To slacken a band saw's blade, a cam lowers one end of a lever that carries the tension rod. Design that lever. Distances run from its pivot.
- Pivot: an M8 bolt through a 6 mm post, which reaches 8 mm above the bolt's axis.
- Cam roller: 12 mm diameter, 20.6 mm long, on an M8 bolt at 136 mm. The cam below it is 10 mm thick.
- Rod: 10 mm, upright, at 76 mm. Its collar, with an 18 mm nose, rests 12.5 mm above the pivot's height and pulls down with 1,400 N.
- A guide round the rod, 20.2 mm across, rises into the lever from below.
- The rod drops by 9.5 mm. The lever must then clear a frame horn 27 mm below the pivot, between 113 and 142 mm.
- 3,000 a year.

Post, roller, cam and rod guide all have to sit inside the lever, so it is a channel, open below and 21 mm wide inside. I press it from a 2.5 mm blank of S235 and drill both cheeks in line afterwards, so the two bolts lie parallel.

The pivot carries 1,400 x 60 / 136 = 618 N. Bending is greatest at the rod's hole, which also weakens the web. The cheeks are 21.5 mm deep there, and the section modulus is about 420 mm³, so the stress is 618 x 76 / 420 = 110 MPa, under half of yield.

Toward the roller the cheeks become shallower. With the rod fully down, about 1 mm remains over the horn; at full depth the lever would strike it.

The hole for the rod is 14 mm. The web shifts sideways by about 1 mm as the lever tips, and the 2 mm round the rod takes this up. The collar's 18 mm nose still rests on the web beside the hole.

The part in FreeCAD (millimetres):

```python
"""Rocker. A channel that carries the tension rod, tapered to clear the horn; the origin lies on its pivot."""

import FreeCAD as App
import Part
from FreeCAD import Vector

ROCKER_X = 76
ROCKER_HALF = 13
ROCKER_T = 2.5
ROCKER_TOP = 12.5
ROLLER_X = -60
PIVOT_HOLE = 8.2
ROCKER_HOLES, ROCKER_EYE, ROCKER_RIM, ROCKER_TOE = ((0, 0), (ROLLER_X - ROCKER_X, 0)), 14, 9, 6.5
ROCKER_ENDS = (ROLLER_X - ROCKER_X - ROCKER_RIM, ROCKER_RIM)


def long_top_edges(shape):
    """The two edges along x where the top meets the sides."""
    box = shape.BoundBox
    return [
        e for e in shape.Edges
        if abs(e.CenterOfMass.z - box.ZMax) < 0.01 and abs(e.CenterOfMass.y) > box.YMax - 0.01
    ]


tip, heel = ROCKER_ENDS
corners = [(tip, ROCKER_TOP), (tip, -ROCKER_TOE), (-ROCKER_X, -ROCKER_RIM), (heel, -ROCKER_RIM), (heel, ROCKER_TOP)]
points = [Vector(x, -ROCKER_HALF, z) for x, z in corners]
rocker = Part.Face(Part.makePolygon(points + points[:1])).extrude(Vector(0, 2 * ROCKER_HALF, 0))

# Round the lower corners at both ends
end_edges = [
    e for e in rocker.Edges
    if abs(e.CenterOfMass.y) < 0.01
    and e.CenterOfMass.z < 0
    and min(abs(e.CenterOfMass.x - tip), abs(e.CenterOfMass.x - heel)) < 0.01
]
rocker = rocker.makeFillet(ROCKER_RIM - 0.5, end_edges)
rocker = rocker.makeFillet(2 * ROCKER_T, long_top_edges(rocker))

# The channel, open below and at both ends
inner_half = ROCKER_HALF - ROCKER_T
channel = Part.makeBox(
    heel - tip + 2, 2 * inner_half, ROCKER_TOP - ROCKER_T + ROCKER_RIM + 1,
    Vector(tip - 1, -inner_half, -ROCKER_RIM - 1),
)
channel = channel.makeFillet(ROCKER_T, long_top_edges(channel))
rocker = rocker.cut(channel)

for x, z in ROCKER_HOLES:
    rocker = rocker.cut(
        Part.makeCylinder(PIVOT_HOLE / 2, 2 * ROCKER_HALF, Vector(x, -ROCKER_HALF, z), Vector(0, 1, 0))
    )
rocker = rocker.cut(Part.makeCylinder(ROCKER_EYE / 2, ROCKER_TOP, Vector(-ROCKER_X, 0, 0)))

result = rocker.removeSplitter()
Part.show(result)
```
